Four motor controllers in a drone's wing have to lose their heat to the air below. Your part carries them, closes the opening in the wing's underside and passes the heat to fins outside. In hover each controller gives off about 20 W.

From the opening's centre: it is 206.6 x 80.6 with 5.3 mm corners. Its rim has six screw bosses, at 0 and 98 either way along and 35 either way across.

The controllers are 32 x 56 mm and 52 g each, in a row at 44 pitch, each with two M3 threads 44 apart across the row. Three folded fin packs, each 60 x 36, are bonded underneath in a row at 64 pitch, along the middle.

Rain and road dirt reach the lower side. The whole set comes out downward for service. Yearly: 100.

The part is a lid and a heat path at once, so it is a flat sheet of aluminium 6061, 1.5 mm thick. Most of the heat only crosses the thickness, because the fins lie under the middle of the controllers. Twice the thickness would add 67 g and gain little.

At 206 x 80 mm it leaves 0.3 mm all round in its opening, and its 5 mm corners follow the rim. Six 3.3 mm holes take the rim's screws, and eight more hold the controllers.

The controller screws stand 44 mm apart across the row. Between their heads about 38 mm stays free, enough for the 36 mm fins. Laser cutting makes the outline and all fourteen holes in one pass without a tool. Tumbling takes off the burrs, and paint protects the outside. The strip under the fins, 36 mm wide along the middle, is masked and stays bare, so that they are bonded to metal and no paint lies in the heat's way.

The model, in FreeCAD:

```python
"""Cooling plate. With its fins, the speed controllers' heat sink under the wing."""

import FreeCAD as App
import Part
from FreeCAD import Vector

ESC_BAY = (440, 322, 206, 80, 371.5, 1.1)  # x, s, length, width, height of its seat, dihedral there
ESC_PITCH = 44
ESC_SCREWS = 44
ESC_PLATE_T = 1.5
ESC_PLACES = [(k - 1.5) * ESC_PITCH for k in range(4)]
ESC_PLATE_HOLES = [(x * (ESC_BAY[2] / 2 - 5), y * (ESC_BAY[3] / 2 - 5)) for x in (-1, 0, 1) for y in (1, -1)]

length, width = ESC_BAY[2:4]
thick = ESC_PLATE_T

plate = Part.makeBox(length, width, thick, Vector(-length / 2, -width / 2, 0))
corners = [e for e in plate.Edges if e.BoundBox.ZLength > thick / 2]
plate = plate.makeFillet(5, corners)

holes = ESC_PLATE_HOLES + [(x, k * ESC_SCREWS / 2) for x in ESC_PLACES for k in (1, -1)]
plate = plate.cut([Part.makeCylinder(1.65, thick + 2, Vector(x, y, -1)) for x, y in holes])

result = plate
Part.show(result)
```
